To sit down, a toy dog draws up each hind leg with an arm on a 3 mm hexagon shaft, which swings 15° upward. There is one arm on each side, 400,000 a year, and one shape for both would suit us. Measure outward from the face of the bearing boss, whose hole is 6.55 mm across; the shaft ends 3 mm out and the leg's face lies 4.2 mm out. On the right, the next hub on the shaft begins 3.8 mm in. The leg's 4.5 mm pin reaches in to 0.8 mm from the boss, and in walking and sitting it wanders between 57 and 75.5 mm from the shaft. On the right side only, a tension spring of 0.5 mm wire must lift the dog with about 120 mN m. It hooks on a peg whose middle lies 24 mm behind the shaft and 47.8 mm below it, and pulls 5 N standing and 7 N sitting. Fixed 3 mm pins end the swing. If a child holds a leg while the shaft turns, the arm must not break.

A held leg means that the arm itself has to take the stroke, so it is a slender acetal beam, 3.4 mm thick, tapering from 4.4 to 3 mm deep. With its end held 66 mm out, a 15° turn bends it by about 17 mm, which strains the root by roughly 3%. Acetal survives that.

The leg's pin runs in a slot 4.7 mm wide, between walls of 1.8 mm. It can wander as the leg walks, and the arm moves it only up and down.

The spring's eye lies 27 mm out. The pull passes 24 mm from the shaft, and 5 N × 24 mm gives the 120 mN m. There is an eye above and one below the beam, so the same moulding serves either side.

The hub is 6.4 mm across and runs in the boss itself, which keeps side knocks off the shaft. Its hexagon socket is 6.8 mm deep, a press fit, and closed at the end so that the shaft sets the arm's place.

The model, in CadQuery:

```python
"""Crouch arm. It lies along X from the shaft; Z points outward, and starts 0.2 mm outside the face of the bearing boss.

It only draws the leg up and down: a hand's load goes into a post on the dog's body, on which the leg slides. If the leg is held while the shaft turns, the arm bends through its whole stroke."""

import math
import cadquery as cq

RIB_DRAFT = 0.6
PLAY, LEAD_IN = 0.2, 0.3  # end play of wheels, links and legs; chamfer of holes and shafts
HEX, HEX_SOCKET, SHAFT_L = 3, 2.94, 40.4  # across flats; the hexagon clocks every crank, arm and hub
JOURNAL_D = 6.4
JOURNAL_W = 13.4
COLLAR_D = 8.4
EYE_BORE = 4.7
HALF_W = 17
CRANK_W = HALF_W + 2 * PLAY
CRANK_T = 3.8
JOURNAL_L = CRANK_W - JOURNAL_W
SOCKET_FLOOR = SHAFT_L / 2 - CRANK_W
ARM_SLOT = (56.2, 76)
ARM_T = 3.4
ARM_DEPTHS = (4.4, 3)
ARM_END_W = 8.3
SPRING_LUG, SPRING_LUG_D, SPRING_LUG_T = (27, -3.9), 4.6, 1.4


def hex_socket(mouth, floor):
    """A press seat for the hexagon shaft, with a corner on X."""
    seat = (
        cq.Workplane("XY", origin=(0, 0, mouth))
        .polygon(6, HEX_SOCKET / math.cos(math.radians(30)))
        .extrude(floor - mouth)
    )
    r, depth = HEX / 2 + 1.5 * LEAD_IN, 2 * LEAD_IN
    lead_in = (
        cq.Workplane("XZ")
        .polyline([(0, mouth), (r, mouth), (r - depth, mouth + depth), (0, mouth + depth)])
        .close()
        .revolve(360, (0, 0), (0, 1))
    )
    return seat.union(lead_in)


def journal(collar):
    """A hub that runs in the gearbox's wall, and is pressed on until the shaft meets the floor of its socket."""
    collar_foot = COLLAR_D / 2 - collar * math.tan(math.radians(RIB_DRAFT))
    return (
        cq.Workplane("XZ")
        .polyline(
            [
                (0, collar),
                (COLLAR_D / 2, collar),
                (collar_foot, 0),
                (JOURNAL_D / 2, 0),
                (JOURNAL_D / 2, LEAD_IN - JOURNAL_L),
                (JOURNAL_D / 2 - LEAD_IN, -JOURNAL_L),
                (0, -JOURNAL_L),
            ]
        )
        .close()
        .revolve(360, (0, 0), (0, 1))
    )


def arm_edge(along):
    """Half the depth of a crouch arm, so far from its shaft."""
    root, tip = ARM_DEPTHS
    return (root + (tip - root) * along / ARM_SLOT[0]) / 2


outer_face = cq.Plane(origin=(0, 0, CRANK_T), xDir=(1, 0, 0), normal=(0, 0, -1))  # looks inward
slot_mid, slot_travel = sum(ARM_SLOT) / 2, ARM_SLOT[1] - ARM_SLOT[0]
edge = [(along, arm_edge(along)) for along in (0, ARM_SLOT[0])]

arm = (
    cq.Workplane(outer_face)
    .polyline([*edge, *((x, -y) for x, y in reversed(edge))])
    .close()
    .extrude(ARM_T, taper=RIB_DRAFT)
)
arm_end = (
    cq.Workplane(outer_face)
    .center(slot_mid, 0)
    .slot2D(slot_travel + ARM_END_W, ARM_END_W)
    .extrude(ARM_T, taper=RIB_DRAFT)
)
slot = (
    cq.Workplane(outer_face)
    .center(slot_mid, 0)
    .slot2D(slot_travel + EYE_BORE, EYE_BORE)
    .extrude(ARM_T, taper=-RIB_DRAFT)
)
arm = arm.union(arm_end).cut(slot)

eyes = [(SPRING_LUG[0], way * SPRING_LUG[1]) for way in (-1, 1)]  # one for either side of the dog
lugs = (
    cq.Workplane(outer_face)
    .center(SPRING_LUG[0], 0)
    .slot2D(2 * abs(SPRING_LUG[1]) + SPRING_LUG_D, SPRING_LUG_D, 90)
    .extrude(SPRING_LUG_T)
)
eye_holes = cq.Workplane("XY").pushPoints(eyes).circle(1.4 / 2).extrude(CRANK_T)
arm = arm.union(lugs).cut(eye_holes)

result = arm.union(journal(CRANK_T)).cut(hex_socket(-JOURNAL_L, SOCKET_FLOOR))
```
